Where a 6.5 mm data cable leaves its plug, it must not kink, and its jacket must not twist or creep out. Datum: cage stop, plug's underside, mid-width; x toward the nose, z up, in mm.
- Cable axis at z 4.8; the jacket, of PVC, ends at x −6.5.
- The two-piece metal head ends at x −9. Inside it is a round seat Ø7.4, then a pocket from x −8.15 to −6.35, 10.6 wide, with its floor at z 2.7 and its roof at z 7.6.
- A handle strap passes below, its root reaching up to z 0.15, and round the part through an eye 9.2 wide near x −22.
- Cable bend radius: 32 or more.
- The 90 N cable pull is taken elsewhere.
- 0 to 70 °C; 200,000 a year.

Soft PVC is moulded straight onto the jacket, which holds it without glue and leaves no gap for the cable to slide in.

Outside the head it runs 28 mm and tapers from 8.8 to 7.8 mm, so it passes the strap's eye. Seven slots at 3 mm pitch, each 0.5 mm wide, make it flexible. Each leaves two lands 2.4 mm wide, and the lands alternate between the sides and top and bottom, so the boot bends in every direction. The slots open toward the two mould halves and need no slides.

The slots are narrow so that they close before the cable bends too tightly. Those that serve one direction come every 6 mm, and at the boot's thin end, 4 mm from the axis, they close at a bend radius of 4 x 6 / 0.5 = 48 mm, or 48 / √2 = 34 mm in a diagonal bend, where 32 is the least allowed. Slots 0.9 mm wide would close only at 27 mm, and at 19 mm in a diagonal bend.

Inside the head, a 7.7 mm neck is squeezed 0.3 mm by its seat. A flange of 10.2 x 4 mm, 1.5 mm thick, sits in the pocket: its rear face stops the jacket creeping out, and its flat lower side meets the pocket's floor after about one degree of twist.

The part in CadQuery (millimetres):

```python
"""Boot."""

import cadquery as cq

HEAD_X = -9
EDGE_R = 0.4
CABLE_D, AXIS_Z = 6.5, 4.8
BOOT_END, BOOT_D, BOOT_END_D = -37, 8.8, 7.8
BOOT_SLOT_X, BOOT_PITCH, BOOT_SLOTS, BOOT_SLOT_W, BOOT_LAND = -14.5, 3, 7, 0.5, 2.4  # the slots close before the cable bends too tightly
NECK_D, JACKET_END, FLANGE_L, FLANGE_W, FLANGE_H = 7.7, -6.5, 1.5, 10.2, 4


def section(x):
    """A workplane across the cable's axis."""
    return cq.Workplane("YZ", origin=(x, 0, AXIS_Z))


boot = (
    cq.Workplane("XY", origin=(0, 0, AXIS_Z))
    .polyline([
        (JACKET_END, 0),
        (JACKET_END, NECK_D / 2),
        (HEAD_X, NECK_D / 2),
        (HEAD_X, BOOT_D / 2),
        (BOOT_END, BOOT_END_D / 2),
        (BOOT_END, 0),
    ])
    .close()
    .revolve(360, (0, 0, 0), (1, 0, 0))
)

# flange against pull and twist
flange = section(JACKET_END).rect(FLANGE_W, FLANGE_H).extrude(-FLANGE_L).edges("|X").fillet(EDGE_R)
boot = boot.union(flange)

for k in range(BOOT_SLOTS):  # bending slots, by turns at the sides and at top and bottom
    plane = section(BOOT_SLOT_X - k * BOOT_PITCH)
    land = (3 * BOOT_D, BOOT_LAND) if k % 2 else (BOOT_LAND, 3 * BOOT_D)
    slot = (
        plane.circle(BOOT_D).extrude(BOOT_SLOT_W / 2, both=True)
        .cut(plane.rect(*land).extrude(BOOT_SLOT_W, both=True))
    )
    boot = boot.cut(slot)

boot = boot.cut(section(BOOT_END).circle(CABLE_D / 2).extrude(JACKET_END - BOOT_END))

result = boot
```
